- Half of a shallow cover over a drone's controls; must come off with the rotor in place. The same piece serves above and, turned over, below.
- Datum: mast axis, height from the body's mid-plane, angle from one joint.
- Posts: M4, tops at height 60, radius 202; at 30°, 90°, 162° above and 66°, 126° below.
- Other half: M3 inserts under this one at radii 90, 130, 170, 6.5 mm from each joint.
- At radius 172, 60°: a 26 mm soft sleeve above, a 22 mm antenna below.
- Turning linkage inside radius 53; blade grips sweep from height 124, and the ends of their blade bolts from 115 at radius 108; a fixed guide reaches height 99 at radius 74.
- The belly's lip ends at radius 191.5, height 75.5, and needs room for foam.
- Cooling air enters round the mast; rain must run outwards.
- 50 a year.

A one-piece cover could not pass the blades, so it is split across the mast. The belly comes off first, because its lip reaches 20 mm in over the cover's edge and hides the post screws. Each half then lifts over the posts and slides out sideways, with the rotor turned so that no blade bolt stands in its way.

Thermoformed 1.2 mm ABS suits 50 light covers a year, and one tool serves both positions because both sets of post holes are drilled in every piece. The 5.5 mm holes give the M4 screws room.

The mouth is about 122 mm across. It clears the turning linkage by nearly 8 mm and lets in the cooling air. From there the skin falls at about 16°, so water runs outwards. A step at radius 188 to 192 mm faces the belly's lip and gives the foam a wall to sit on. The step and the outer skirt lean 12 to 14°, which frees the piece from its mould.

The port is 25 mm: it squeezes the sleeve by 1 mm, and leaves 1.5 mm round the antenna. Six 4 mm holes along the joints take the screws into the other half.

The part in build123d (millimetres):

```python
"""Ported cone half."""

import math
from build123d import *

PITCHES = {2.5: 0.45, 3: 0.5, 4: 0.7, 5: 0.8, 6: 1.0}
CENTRE_HALF = 29
NECK_FLANGE_T = 4
DECK_T = 2
SPACER_R = 202
SPACER_AZ = (8, 78, 150, 210, 282, 352)
POST_H = 25
PORT_R = 172
PORT_D = 25
ARMING_AZ = 180
LOW_ANTENNA_AZ = 216
CONE_MOUTH_R = 62
CONE_TOP_Z = 116
CONE_RIM_R = 188
CONE_RIM_Z = 78
CONE_SKIN = 1.2
CONE_FLANGE_R, CONE_FLANGE_T, CONE_SKIRT_Z, CONE_EDGE_R, COVER_HOLE = 210, 1.1, 54, 3, 5.5
CONE_GAP, PORT_AZ = 0.4, 60  # each cone comes off in two halves; the port is so far from their joint
LAP_SCREW_R = (90, 130, 170)
LAP_SCREW_Y = 6.5
LAP_HOLE = 4
DECK_Z = CENTRE_HALF + NECK_FLANGE_T
DECK_TOP = DECK_Z + DECK_T
CONE_FLANGE_Z = DECK_TOP + POST_H


def polar(r, angle):
    return r * math.cos(math.radians(angle)), r * math.sin(math.radians(angle))


class Drilled(BasePartObject):
    """A hole down from its place. A blind thread has its tap drill three pitches deeper."""

    def __init__(self, d, depth, blind_thread=False):
        tool = Solid.make_cylinder(d / 2, depth + 1, Plane((0, 0, -depth)))
        if blind_thread:
            tool += Solid.make_cylinder((d - PITCHES[d]) / 2, depth, Plane((0, 0, -depth - 3 * PITCHES[d])))
        super().__init__(tool, mode=Mode.SUBTRACT)


def cone_skin(inside):
    """The cone's outer or inner line, from its mouth to its skirt, as (radius, z)."""
    t = CONE_SKIN * inside
    top, step = CONE_FLANGE_Z + CONE_FLANGE_T * (1 - inside), CONE_RIM_R + 4 - t
    return [(CONE_MOUTH_R - t, CONE_TOP_Z), (CONE_MOUTH_R + 1 - t, CONE_TOP_Z - 3 - 0.75 * t), (CONE_RIM_R - 0.85 * t, CONE_RIM_Z - 0.8 * t),
            (step + 0.2 * t, top), (CONE_FLANGE_R - 0.85 * t, top), (CONE_FLANGE_R + 1.5 - t, CONE_SKIRT_Z)]


SEAMS = [Rot(0, 0, a) for a in (0, 180)]
CONE_TURNS = (ARMING_AZ - PORT_AZ, -LOW_ANTENNA_AZ - PORT_AZ)  # of the upper and the lower half with the port


def on_slope(r, inside=False):
    """A place on the cone's outer or inner face, with its z along the normal."""
    (r0, z0), (r1, z1) = cone_skin(0)[1:3]
    slope = math.atan2(z0 - z1, r1 - r0)
    return Pos(r, 0, z0 - (r - r0) * math.tan(slope)) * Rot(0, math.degrees(slope), 0) * Pos(0, 0, -CONE_SKIN * inside)


def lap_screws(side, inside=False):
    return [Rot(0, 0, side * math.degrees(math.asin(LAP_SCREW_Y / r))) * on_slope(r, inside) for r in LAP_SCREW_R]


CONE_PORT = Pos(*polar(PORT_R, PORT_AZ))
LAP_SCREWS = lap_screws(1) + [SEAMS[1] * p for p in lap_screws(-1)]
port = True

angles = [(a - turn - 180 * (not port)) % 360 for turn in CONE_TURNS for a in SPACER_AZ]
with BuildPart() as cone:
    with BuildSketch(Plane.XZ) as wall:
        Polygon(*cone_skin(0), *cone_skin(1)[::-1], align=None)
        for inside in (0, 1):
            fillet([wall.vertices().sort_by_distance((*cone_skin(inside)[k], 0))[0] for k in (2, 4)], CONE_EDGE_R + CONE_SKIN * (1 - inside))
    revolve(axis=Axis.Z, revolution_arc=180)
    split(bisect_by=Plane((0, CONE_GAP / 2, 0), z_dir=(0, 1, 0)))
    with Locations(*[polar(SPACER_R, a) for a in angles if a < 180]):
        Hole(COVER_HOLE / 2)
    if port:
        with Locations(CONE_PORT):
            Hole(PORT_D / 2)
        with Locations(*LAP_SCREWS):
            Drilled(LAP_HOLE, 2 * CONE_SKIN)

result = cone.part
```
